Housing of a 67 mm pneumatic gripper, 400 a year. Z counts from the robot face, angles from jaw 1.

- Robot: three M5 bolts (60°, 180°, 300°), 4 mm dowels (150°, 330°), 57 mm circle; M3 air ports (30°, 90°), 53 mm circle.
- Piston: 43.6 mm with 40×2 O-ring, Z 7 to 20.5; its 20 mm boss stops at Z 23.
- Sliding stem: 11.93 mm, sealed; 1622 N sideways.
- Rear cover: 47 mm flange, 3 mm thick; M4 screws at jaw angles, radius 26.
- Jaws: 13.915 mm wide, soles at Z 36, at 0°, 120°, 240°; 330 N each at Z 76, 250 N upward.
- Plates over them at Z 51.5: M3 screws 16.5 and 26.5 mm along, 11.3 beside each jaw.
- Three-armed wedge, 36 mm, above Z 36.5.
- M5 hose fittings, two 4 mm magnetic switches, 5 mm grease nipples, nameplate.
- 8 bar, dry air, low mass.

Cylinder, stem guide and jaw channels must share one axis, so I cut them in one piece. Aluminium 7075 keeps it light and lets the switches sense a magnet. It is turned in two chuckings, milled, drilled, hard anodised for the sliding faces, and honed.

The bore is 44 mm. The bolt heads sit in 10 mm pockets beside it, which leaves 1.5 mm of wall: 0.8 × 22 / 1.5 = 12 MPa at 8 bar. Scallops between the jaws give access to the bolts and remove mass.

The stem runs in a 12 mm hole with lands of 2.6 and 6.65 mm round its seal groove. They bear 1622 / 111 = 15 MPa on average.

The channels are 14 mm wide, with flared mouths. A 17 mm well, 0.3 mm deeper, joins them in the middle. In the bore, a ramped relief 44.8 mm across keeps the piston's O-ring off the edge of the air hole as it goes in.

CAD program (build123d, mm):

```python
"""Body."""

from collections import namedtuple
from math import cos, radians, sin, tan
from build123d import *

Drilling = namedtuple("Drilling", "drill depth size reach mouth point", defaults=(0, 0, 0, 118))
PITCH, TAP_MOUTH = {3: 0.5, 4: 0.7, 5: 0.8}, {3: 3.4, 4: 4.6, 5: 5.4}
TAP_LEAD, CHIP_ROOM = 3, 2  # in pitches: the tap's tip goes past the full thread, and the drill past the tap


def blind_thread(size, full):
    """A blind tapped hole whose thread is fully cut to the given depth."""
    pitch = PITCH[size]
    reach = full + TAP_LEAD * pitch
    return Drilling(round(size - pitch, 1), round(reach + CHIP_ROOM * pitch, 2), size, round(reach, 2), TAP_MOUTH[size])


JAWS = (0, 120, 240)
PISTON_STROKE = 8
BODY_D, BODY_H = 67, 51.5
BODY_R = BODY_D / 2
REAR_CHAMFER, TOP_CHAMFER = 0.8, 1.3
LINES = ((23.5, 0.15), (26.5, 0.1))  # height and depth of the two fine turned lines round the body
LOBE_W, SCALLOP_R, SCALLOP_Z = 32.3, 20, 32.5
SCALLOPS = tuple(a + 60 for a in JAWS)
LOBE_FLAT = (LOBE_W / 2 + SCALLOP_R) / tan(radians(60))  # where the scallop's curve runs into a lobe's flat side
SCALLOP_BOTTOM = (LOBE_W / 2 + SCALLOP_R) / sin(radians(60)) - SCALLOP_R
CHANNEL_W, CHANNEL_Z, CHANNEL_FLARE = 14, 36, 32.3
LABEL_L, LABEL_W, LABEL_Z, LABEL_FLOOR = 28, 10, 10, 29.8
BOLT_CIRCLE = 57
BOLT_POCKET_W, BOLT_SEAT_Z = 10, 16
BOLT_HOLE = Drilling(5.5, BOLT_SEAT_Z + 0.5, mouth=6.1)
MOUNT_DOWELS, MOUNT_DOWEL_HOLE = (150, 330), Drilling(3.8, 7, 4, 6, 4.6)
SEAT_Z, SEAT_STEP = 22, 0.15  # the step keeps the cutter's shank clear
SWITCH_SIDE, SWITCH_ANGLE, SWITCH_R = SCALLOPS[1], 17.5, 27.5
SWITCH_BORE, SWITCH_THROAT = Drilling(4.2, SCALLOP_Z + 0.5, mouth=4.8), 2.6
SWITCHES = (SWITCH_SIDE - SWITCH_ANGLE, SWITCH_SIDE + SWITCH_ANGLE)
BORE_D, ROOF_Z, BORE_LEAD = 44, 21, (0.4, 0.7)
GALLERY_D, GALLERY_Z = 44.8, (6.1, 6.6, 8, 8.7)  # ramped relief that keeps the piston's seal off the cross hole's edge
STEM_BORE, LEAD = 12, 0.4
WELL_D, WELL_Z = 17, CHANNEL_Z - 0.3  # room for the wedge's hub; the stem guide reaches up to its floor
STEM_GROOVE_D, STEM_GROOVE_Z = 15.3, 26
GROOVE_W = 2.65
PORT_A, PORT_Z, PORT_FACE, SPOT_D = 30, 26.5, 32.5, 10  # closes the jaws
PORT_B = 90  # opens the jaws
PORT = blind_thread(5, 4.5)
PURGE, PURGE_Z, PURGE_FACE = 294, 44, 21.1
PURGE_WAY = Drilling(1.5, PURGE_FACE - WELL_D / 2 + 0.5)
PLUG_L, PLUG_SUNK = 3, 0.3
PLUG_THREAD = blind_thread(3, PLUG_L + PLUG_SUNK)
RISER_R, RISER = 26.5, PLUG_THREAD._replace(depth=PORT_Z)  # hose-free M3 ports in the robot face
ROOF_WAY_R = 19.5
PORT_A_WAY, ROOF_WAY = Drilling(3, PORT_FACE - ROOF_WAY_R + 1.5), Drilling(2.5, PORT_Z - ROOF_Z)
CROSS_Z = 7.3  # from port B's riser under the piston
CROSS_WAY = Drilling(1.6, BODY_R - BORE_D / 2 + 0.5)
NIPPLE_Z = 31.2
NIPPLE_HOLE = Drilling(4.8, 6, 5, 5.5, 5.6)
GREASE_RISER_R, GREASE_RISER = 26.5, Drilling(1.8, CHANNEL_Z - NIPPLE_Z)
GREASE_WAY = Drilling(2, BODY_R - GREASE_RISER_R + 0.5)
COVER_SUNK, FLANGE_D, FLANGE_T, COVER_GAP = 0.1, 47, 3, 0.2
EAR_W, EAR_R, EAR_FILLET = 10, 26, 3.5
STOP_H = 6.9
COVER_SCREW_L = 10
COVER_THREAD = blind_thread(4, COVER_SCREW_L - FLANGE_T)
COVER_SEAT_Z = COVER_SUNK + FLANGE_T
PISTON_Z = COVER_SUNK + STOP_H
BOSS_H = 8
BOSS_ROOM_D = 21
OPEN_STOP_Z = PISTON_Z + BOSS_H + PISTON_STROKE
PLATE_T = 4.5
PLATE_SCREWS = [(x, 11.3) for x in (26.5, 16.5)]  # along a jaw, and beside it; their countersunk heads locate the plate
TOP_SCREW_L = 12
PLATE_THREAD = blind_thread(3, TOP_SCREW_L - PLATE_T)


def turned(point, angle):
    """A point of the XY plane, turned about the main axis."""
    x, y = point
    c, s = cos(radians(angle)), sin(radians(angle))
    return x * c - y * s, x * s + y * c


def both_sides(points, angles):
    """Points beside a jaw and their mirror images, at each of the angles."""
    return [turned((x, side * y), a) for a in angles for x, y in points for side in (1, -1)]


def radial(angle, r, z):
    """A place on the body's side, its Z pointing outward."""
    return Location(Plane((*turned((r, 0), angle), z), x_dir=(0, 0, 1), z_dir=(*turned((1, 0), angle), 0)))


def rear(angle, r, z=0):
    """A place on a face that looks toward the robot."""
    return Location((*turned((r, 0), angle), z), (180, 0, 0))


def tip_length(hole):
    return hole.drill / 2 / tan(radians(hole.point / 2))


class Drilled(BasePartObject):
    """Cuts a Drilling at each location, toward its -Z."""

    def __init__(self, hole):
        r = (hole.size or hole.drill) / 2
        mouth = max(hole.mouth / 2, r)
        points = [(0, 0.1), (mouth + 0.1, 0.1) if mouth > r else (r, 0.1), (r, r - mouth)]
        if hole.size:
            points += [(r, -hole.reach), (hole.drill / 2, -hole.reach)]
        points += [(hole.drill / 2, -hole.depth), (0, -hole.depth - tip_length(hole))]
        section = Face(Wire.make_polygon([(x, 0, z) for x, z in dict.fromkeys(points)]))
        super().__init__(Solid.revolve(section, 360, Axis.Z), mode=Mode.SUBTRACT)


def scallop_sketch(angles):
    """The V with a round bottom between two lobes."""
    with BuildSketch() as vee:
        corner = LOBE_W / 2 / sin(radians(60))
        x, y = turned((BODY_R + 8, LOBE_W / 2), -60)
        Polygon((corner, 0), (x, y), (BODY_D, 0), (x, -y), align=None)
        fillet(vee.vertices().sort_by(Axis.X)[0], SCALLOP_R)
    with BuildSketch() as scallops:
        for a in angles:
            add(vee.sketch, rotation=a)
    return scallops.sketch


def seat_sketch():
    """The low seat is this outline, widened by half a bolt pocket: it follows the scallop from the lobe's corner to its middle."""
    inset = BOLT_POCKET_W / 2 + SEAT_STEP
    corner, root = [(x, -LOBE_W / 2 - inset) for x in (BODY_R + 2, LOBE_FLAT)]
    middle, mouth = [turned((r, 0), SCALLOPS[2]) for r in (SCALLOP_BOTTOM + inset, BODY_R + 7)]
    with BuildSketch() as seat:
        with BuildLine():
            Polyline(middle, mouth, corner, root)
            TangentArc(root, middle, tangent=(-1, 0))
        make_face()
    return seat.sketch


def flange_sketch(gap=0):
    """The rear cover's flange with its three ears."""
    with BuildSketch() as flange:
        Circle(FLANGE_D / 2 + gap)
        with PolarLocations(EAR_R / 2, 3):
            SlotCenterToCenter(EAR_R, EAR_W + 2 * gap)
        roots = [v for v in flange.vertices() if abs(Vector(v).length - FLANGE_D / 2 - gap) < 1e-3]
        fillet(roots, EAR_FILLET - gap)
    return flange.sketch


bore, stem, well = BORE_D / 2, STEM_BORE / 2, WELL_D / 2
lines = [p for z, depth in LINES for p in ((BODY_R, z - depth), (BODY_R - depth, z), (BODY_R, z + depth))]
gallery = zip((bore, GALLERY_D / 2, GALLERY_D / 2, bore), reversed(GALLERY_Z))
with BuildPart() as body:
    # Turned shape: outside, cylinder, stem guide with its seal groove, well for the wedge
    with BuildSketch(Plane.XZ):
        Polygon((bore + BORE_LEAD[0], 0), (BODY_R - REAR_CHAMFER, 0), (BODY_R, REAR_CHAMFER), *lines,
                (BODY_R, BODY_H - TOP_CHAMFER), (BODY_R - TOP_CHAMFER, BODY_H), (well, BODY_H), (well, WELL_Z),
                (stem + LEAD, WELL_Z), (stem, WELL_Z - LEAD), (stem, STEM_GROOVE_Z + GROOVE_W),
                (STEM_GROOVE_D / 2, STEM_GROOVE_Z + GROOVE_W), (STEM_GROOVE_D / 2, STEM_GROOVE_Z), (stem, STEM_GROOVE_Z),
                (stem, OPEN_STOP_Z + LEAD), (stem + LEAD, OPEN_STOP_Z), (BOSS_ROOM_D / 2, OPEN_STOP_Z), (BOSS_ROOM_D / 2, ROOF_Z),
                (bore, ROOF_Z), *gallery, (bore, COVER_SEAT_Z + BORE_LEAD[1]), (bore + BORE_LEAD[0], COVER_SEAT_Z), align=None)
    revolve(axis=Axis.Z)

    # Scallops, low seat and bolt pockets
    with BuildSketch(Plane.XY.offset(SCALLOP_Z)):
        add(scallop_sketch(SCALLOPS))
    extrude(amount=BODY_H, mode=Mode.SUBTRACT)
    with BuildSketch(Plane.XY.offset(SEAT_Z)):
        add(seat_sketch())
        offset(amount=BOLT_POCKET_W / 2)
    extrude(amount=SCALLOP_Z - SEAT_Z, dir=(0, 0, 1), mode=Mode.SUBTRACT)
    with BuildSketch(Plane.XY.offset(BOLT_SEAT_Z)):
        with PolarLocations(BOLT_CIRCLE / 2 + BOLT_POCKET_W / 2, 3, SCALLOPS[0]):
            SlotCenterToCenter(BOLT_POCKET_W, BOLT_POCKET_W)
    extrude(amount=SCALLOP_Z - BOLT_SEAT_Z, mode=Mode.SUBTRACT)

    # Jaw channels with flared mouths
    half = CHANNEL_W / 2
    with BuildSketch(Plane.XY.offset(CHANNEL_Z)):
        with PolarLocations(0, 3):
            Polygon((0, -half), (CHANNEL_FLARE, -half), (CHANNEL_FLARE + 2, -half - 2),
                    (CHANNEL_FLARE + 2, half + 2), (CHANNEL_FLARE, half), (0, half), align=None)
    extrude(amount=BODY_H, mode=Mode.SUBTRACT)

    # Top face: screws of the guide plates
    with Locations(*[(x, y, BODY_H) for x, y in both_sides(PLATE_SCREWS, JAWS)]):
        Drilled(PLATE_THREAD)

    # Robot face: rear cover's pocket and screws, bolts, dowels, bores of the switch slots
    extrude(flange_sketch(COVER_GAP), COVER_SEAT_Z, mode=Mode.SUBTRACT)
    for angles, r, z, hole in ((JAWS, EAR_R, COVER_SEAT_Z, COVER_THREAD), (SCALLOPS, BOLT_CIRCLE / 2, 0, BOLT_HOLE),
                               (MOUNT_DOWELS, BOLT_CIRCLE / 2, 0, MOUNT_DOWEL_HOLE), (SWITCHES, SWITCH_R, 0, SWITCH_BORE)):
        with Locations(*[rear(a, r, z) for a in angles]):
            Drilled(hole)

    # The switch slots' throats
    with BuildSketch():
        with Locations(*[turned((SWITCH_R, 0), a) for a in SWITCHES]):
            Rectangle(BODY_R / 2, SWITCH_THROAT, rotation=SWITCH_SIDE, align=(Align.MIN, Align.CENTER))
    extrude(amount=SCALLOP_Z, mode=Mode.SUBTRACT)

    # Air: three ports, the way from A through the roof, the way from B under the piston, the purge way
    with Locations(radial(PORT_A, PORT_FACE, PORT_Z), radial(PORT_B, PORT_FACE, PORT_Z), radial(PURGE, PURGE_FACE, PURGE_Z)):
        Cylinder(SPOT_D / 2, SPOT_D / 2, align=(Align.CENTER, Align.CENTER, Align.MIN), mode=Mode.SUBTRACT)
        Drilled(PORT)
    for place, hole in ((radial(PORT_A, PORT_FACE, PORT_Z), PORT_A_WAY), (rear(PORT_A, ROOF_WAY_R, ROOF_Z), ROOF_WAY),
                        (rear(PORT_A, RISER_R), RISER), (rear(PORT_B, RISER_R), RISER),
                        (radial(PORT_B, BODY_R, CROSS_Z), PLUG_THREAD), (radial(PORT_B, BODY_R, CROSS_Z), CROSS_WAY),
                        (radial(PURGE, PURGE_FACE, PURGE_Z), PURGE_WAY)):
        with Locations(place):
            Drilled(hole)

    # Grease: from each nipple up to the groove in its jaw's sole
    with Locations(*[radial(a, BODY_R, NIPPLE_Z) for a in JAWS]):
        Drilled(NIPPLE_HOLE)
        Drilled(GREASE_WAY)
    with Locations((0, 0, CHANNEL_Z)), PolarLocations(GREASE_RISER_R, 3):
        Drilled(GREASE_RISER)

    # Nameplate pocket
    with BuildSketch(Plane.YZ.offset(LABEL_FLOOR)):
        with Locations((0, LABEL_Z)):
            SlotOverall(LABEL_L, LABEL_W)
    extrude(amount=BODY_R - LABEL_FLOOR + 1, mode=Mode.SUBTRACT)

result = body.part
```
